- Holds three 10.3 x 38.1 mm fuses (barrel 9.7 mm) side by side above a transformer core. Datum: centre of the core's top; 44 mm of height available.
- Each fuse has a bronze clip at either end, up to 13.1 mm wide with its spring. A 2.9 x 8 mm screw, 15.2 mm from the middle, holds its foot. Its tail lies 8 mm above the foot, under an M5 wire screw 31.8 mm from the middle, with a pressure plate 12.4 mm wide.
- Four of the tails first fold up, 18 mm high, as end stops 19.8 mm from the middle. The other two clips, on the right (+x) in the front (-y) and middle bays, each carry a rejection piece instead, 16 mm wide and reaching 22.8 mm from the middle, which lets in class CC fuses only.
- Wire screws: 2.8 N m. Fuses are pulled with 60 N, with a puller.
- Earthed steel below: the core, 40 mm from front to back; on it a 1.52 mm bracket, 30 mm from front to back, with an M4 stud, 10 mm long, at the centre; a 3.2 mm wide key, 6.1 to 7.6 mm behind the stud's centre, 9.6 mm high; and slots 6.9 mm wide at x = ±31.8 mm.
- Up to 480 V between poles, 3 mm minimum spacing.
- 20,000 a year.

Phenolic insulates, takes heat and hardly creeps under clamped screws. It is pressed in a straight pull over six hexagonal M5 brass inserts, so its walls have draft. The stud's hole and the key's slot, both 3.5 mm deep, and the 1 mm pockets under the springs are still drawn straight: they need 0.6° as well before the mould is made.

Bays at 19.05 mm pitch leave 6 mm between neighbouring springs, with a wall between them 19.6 mm high and 2.7 mm thick at the floor. The walls are notched in the middle for a fuse puller.

Two saddles carry each fuse's barrel and screen the live clips from the stud. The clip screws end in bosses closed by 1.8 mm of phenolic, since earthed steel lies below.

A well under the middle fuse takes the stud's nut, and a slot in its floor takes the key. Six feet stand on the core. The middle two sit in the bracket's slots and share the 2.8 N m as 44 N each.

The part in FreeCAD (millimetres):

```python
"""Fuse block. Its z = 0 is the floor of the bays, 12.5 mm above the core's top; FLOOR_Z and CORE_TOP are heights above the transformer's underside."""

import FreeCAD as App
import Part
from FreeCAD import Vector
from math import cos, radians, sin, tan

LEG = 31.75
YOKE = LEG / 2
E_H = 2 * LEG
PLATE_T = 1.52
CORE_TOP = PLATE_T + E_H + YOKE
DRAFT = 0.6
PLAY = 0.3
STUD_D = 4
KEY_W = 3.2
KEY_Y = 5.3
FLOOR_Z, FLOOR_T, SKIRT = 93.4, 3.6, 6.2
BAY, WALL_T, WALL_H, BLOCK_L, SHOULDER_X, SHOULDER_Z, CROWN_X = 19.05, 3, 19.6, 79.4, 39, 13, 32.3
GAP_LOW, GAP_TOP, WALL_DRAFT = 12.2, 13.6, 1.4
BIB_TOP, BIB_LOW, BIB_H = 17.5, 14.7, 6.4
STAND_FROM, STAND_TO, STAND_H, CHEEK_H, CHEEK_GAP = 25.4, 37.8, 8, 13.6, 13
POST_FROM, POST_TO, POST_H = 23.1, 27.5, 15
SADDLE_TO, BUTTRESS_FROM, BUTTRESS_TO, BUTTRESS_H = 8.7, 20.5, 24.7, 15.5
FOOT_D, FOOT_H = 7, FLOOR_Z - SKIRT - CORE_TOP
WELL_W, WELL_D, WELL_DEPTH = 14, 16.2, 7.5
PAD_DEPTH = FLOOR_Z - CORE_TOP - PLATE_T
BLOCK_INSERT_AF, BLOCK_INSERT_L = 8, 11
FIX_X = 15.2
FIX_D = 2.9
FIX_L = 8
PILOT_D = 2.6
BOSS_D = 7
BOSS_FLOOR = 1.8
CLAMP_X = 31.8
CLAMP_D = 5
FUSE_D = 10.3
FUSE_Z = 11.5
BARREL_D = 9.7
CLIP_T, CLIP_R, CLIP_FLAT, HUG, FLARE, LIP = 0.61, 1.25, 0.65, 18, 22, 1.4
FOLD_R = 1.85
MID_R = CLIP_R + CLIP_T / 2
SEAT_R = (FUSE_D + CLIP_T) / 2
SPINE = (SEAT_R + MID_R) * cos(radians(HUG)) - CLIP_FLAT * sin(radians(HUG)) - 2 * MID_R
LIP_Y = SPINE + 2 * MID_R - CLIP_R * cos(radians(FLARE)) + LIP * sin(radians(FLARE))
SPRING_X = 12.7
SPRING_WIRE = 0.7
SPRING_R = 1.2
BAYS = (-BAY, 0, BAY)  # only the middle one holds its fuse: the installer fills the other two
PLAIN_ENDS = [(-1, y) for y in BAYS] + [(1, BAY)]
REJECT_ENDS = [(1, -BAY), (1, 0)]
ENDS = PLAIN_ENDS + REJECT_ENDS
FIXINGS = [(side * FIX_X, y) for side, y in ENDS]


def both(xs):
    return [side * x for x in xs for side in (-1, 1)]


def rectangle(length, width, y, z):
    """A horizontal rectangle centred on (0, y, z)."""
    corners = [(-1, -1), (1, -1), (1, 1), (-1, 1), (-1, -1)]
    return Part.makePolygon([Vector(i * length / 2, y + j * width / 2, z) for i, j in corners])


def rounded(length, width, radius, z):
    """A rectangle with rounded corners."""
    x, y = length / 2 - radius, width / 2 - radius
    arcs = [
        Part.makeCircle(radius, Vector(cx, cy, z), Vector(0, 0, 1), start, start + 90)
        for cx, cy, start in ((x, y, 0), (-x, y, 90), (-x, -y, 180), (x, -y, 270))
    ]
    edges = []
    for arc, following in zip(arcs, arcs[1:] + arcs[:1]):
        edges += [arc, Part.makeLine(arc.Vertexes[-1].Point, following.Vertexes[0].Point)]
    return Part.Wire(edges)


def rounded_block(length, width, radius, z, height, taper):
    """A drafted block with rounded corners; it narrows away from z, downwards if height is negative."""
    inset = abs(height) * tan(radians(taper))
    base = rounded(length, width, radius, z)
    end = rounded(length - 2 * inset, width - 2 * inset, radius - inset, z + height)
    return Part.makeLoft([base, end], True, True)


def drafted_box(x, y, z, length, width, height, taper):
    """A drafted box that stands on (x, y, z)."""
    inset = height * tan(radians(taper))
    a, b = length / 2, width / 2
    box = Part.makeWedge(-a, 0, -b, inset - b, inset - a, a, height, b, b - inset, a - inset)
    box.rotate(Vector(0, 0, 0), Vector(1, 0, 0), 90)
    return box.translated(Vector(x, y, z))


def drafted_pin(x, y, z, radius, height, taper):
    """A drafted round pin; it narrows away from z, downwards if height is negative."""
    end = radius - abs(height) * tan(radians(taper))
    return Part.makeCone(radius, end, abs(height), Vector(x, y, z), Vector(0, 0, height))


def make_insert(d, across, length):
    """A moulded-in brass insert, its face at z = 0: the hexagon takes the torque and the groove the pull."""
    bottom = Vector(0, 0, -0.55 * length)
    groove = Part.makeCylinder(across, length / 4, bottom).cut(
        Part.makeCylinder((across + d) / 4, length / 4, bottom)
    )
    r = across / 2 / cos(radians(30))
    hexagon = Part.makePolygon([Vector(r * cos(radians(60 * i)), r * sin(radians(60 * i)), 0) for i in range(6)] + [Vector(r, 0, 0)])
    return Part.Face(hexagon).extrude(Vector(0, 0, -length)).cut(groove)


half = 1.5 * BAY
clamps = [(side * CLAMP_X, y) for side, y in ENDS]

# four walls, notched for a fuse puller
walls = [
    drafted_box(0, y, -SKIRT, BLOCK_L, WALL_T, SKIRT + WALL_H, WALL_DRAFT)
    for y in both([BAY / 2, half])
]
outline = [(BLOCK_L / 2, -SKIRT), (SHOULDER_X, SHOULDER_Z), (CROWN_X, WALL_H), (GAP_TOP / 2, WALL_H), (GAP_LOW / 2, 0)]
outline += [(-x, z) for x, z in reversed(outline)]
side_view = Part.Face(Part.makePolygon([Vector(x, -2 * BAY, z) for x, z in outline + outline[:1]]))
side_view = side_view.extrude(Vector(0, 4 * BAY, 0))
side_view = side_view.makeFillet(
    2.2, [e for e in side_view.Edges if e.BoundBox.YLength > 1 and e.CenterOfMass.z > 1]
)
side_view = side_view.makeFillet(
    1,
    [
        e for e in side_view.Edges
        if e.BoundBox.YLength > 1 and abs(e.CenterOfMass.z) < 1 < abs(e.CenterOfMass.x)
    ],
)
block = Part.makeCompound(walls).common(side_view)

# floor, terminal stands, and posts behind the rejection pieces
block = block.fuse(Part.makeBox(2 * (STAND_TO - 1), 2 * half, SKIRT, Vector(1 - STAND_TO, -half, -SKIRT)))
block = block.fuse([
    drafted_box(x, 0, -SKIRT, STAND_TO - STAND_FROM, 2 * half, SKIRT + CHEEK_H, DRAFT)
    for x in both([(STAND_FROM + STAND_TO) / 2])
])
post_gap = (CHEEK_GAP + 0.6) / 2
for y0, y1 in ((-half, -BAY - post_gap), (-BAY + post_gap, -post_gap), (post_gap, BAY / 2)):
    block = block.fuse(
        drafted_box((POST_FROM + POST_TO) / 2, (y0 + y1) / 2, 0, POST_TO - POST_FROM, y1 - y0, POST_H, DRAFT)
    )

# cheeks keep each pressure plate square; its screw runs in an insert under the clip's tail
block = block.cut([drafted_box(x, y, STAND_H, BAY, CHEEK_GAP, POST_H, -1) for x, y in clamps])
relief = Part.Face(Part.makePolygon([
    Vector(STAND_FROM, -CHEEK_GAP / 2, STAND_H - FOLD_R),
    Vector(STAND_FROM + FOLD_R, -CHEEK_GAP / 2, STAND_H),
    Vector(STAND_FROM, -CHEEK_GAP / 2, STAND_H),
    Vector(STAND_FROM, -CHEEK_GAP / 2, STAND_H - FOLD_R),
])).extrude(Vector(0, CHEEK_GAP, 0))
for _, y in REJECT_ENDS:
    block = block.cut(relief.translated(Vector(0, y, 0)))
brass_insert = make_insert(CLAMP_D, BLOCK_INSERT_AF, BLOCK_INSERT_L)
brass_insert.rotate(Vector(0, 0, 0), Vector(0, 0, 1), 30)
for x, y in clamps:
    block = block.cut(brass_insert.translated(Vector(x, y, STAND_H)))

# two saddles seat each fuse and wall the live clips off from the stud; a buttress backs each end stop
block = block.fuse([
    drafted_box(x, 0, 0, SADDLE_TO - WELL_W / 2, 2 * half, FUSE_Z - BARREL_D / 2, DRAFT)
    for x in both([(WELL_W / 2 + SADDLE_TO) / 2])
])
for to, height in ((STAND_FROM + 1, STAND_H), (BUTTRESS_TO, BUTTRESS_H)):
    block = block.fuse([
        drafted_box(side * (BUTTRESS_FROM + to) / 2, y, 0, to - BUTTRESS_FROM, 2 * SPINE, height, DRAFT)
        for side, y in PLAIN_ENDS
    ])

# the underside is cored, with ribs between the poles
core = rounded_block(2 * STAND_FROM, BAY - WALL_T - 0.4, 1.5, -SKIRT, SKIRT - FLOOR_T, 3)
for y in BAYS:
    block = block.cut(core.translated(Vector(0, y, 0)))

# the clips' screws end in closed bosses, so that no live metal faces the core
block = block.fuse([
    drafted_pin(x, y, -FLOOR_T, BOSS_D / 2, FLOOR_T - FIX_L - BOSS_FLOOR, 1) for x, y in FIXINGS
])
block = block.cut([drafted_pin(x, y, 0, PILOT_D / 2, -FIX_L, DRAFT) for x, y in FIXINGS])

# room for each spring under its clip
room_l, room_w, room_h = 2 * SPRING_R + SPRING_WIRE + PLAY, 2 * (LIP_Y + SPRING_WIRE + PLAY), SPRING_WIRE + PLAY
block = block.cut([
    Part.makeBox(room_l, room_w, room_h, Vector(side * SPRING_X - room_l / 2, y - room_w / 2, -room_h))
    for side, y in PLAIN_ENDS
])
block = block.cut([
    Part.makeCylinder(FIX_D / 2 + 2 * PLAY, room_h, Vector(x, y, -room_h))
    for x, y in FIXINGS[:len(PLAIN_ENDS)]
])

# six feet stand on the core
block = block.fuse([drafted_pin(x, y, -SKIRT, FOOT_D / 2, -FOOT_H, 2) for x, y in clamps])
block = block.cut([drafted_pin(x, y, -SKIRT - FOOT_H, FOOT_D / 4, FOOT_H + 1, 2) for x, y in clamps])

for y in both([half]):  # a bib hangs from each outer wall
    top = rectangle(BIB_TOP, WALL_T, y, -SKIRT)
    low = rectangle(BIB_LOW, WALL_T - 0.2, y, -SKIRT - BIB_H)
    block = block.fuse(Part.makeLoft([top, low], True))

# the well under the middle fuse takes the stud and the key
block = block.fuse(
    rounded_block(WELL_W + 2 * WALL_T, BAY + WALL_T + 1, 2, -FLOOR_T, FLOOR_T - PAD_DEPTH, 1)
)
block = block.cut(rounded_block(WELL_W, WELL_D, 0.5, 0, -WELL_DEPTH, DRAFT))
block = block.cut(
    Part.makeCylinder(STUD_D / 2 + PLAY, PAD_DEPTH, Vector(0, 0, -WELL_DEPTH), Vector(0, 0, -1))
)
key = Part.Face(rounded(KEY_W + 3 * PLAY, WELL_D / 2 - 0.15 - KEY_Y + PLAY, 0.4, -WELL_DEPTH))
key = key.extrude(Vector(0, 0, -PAD_DEPTH))
block = block.cut(key.translated(Vector(0, (KEY_Y - PLAY + WELL_D / 2 - 0.15) / 2, 0)))

result = block.removeSplitter()
Part.show(result)
```
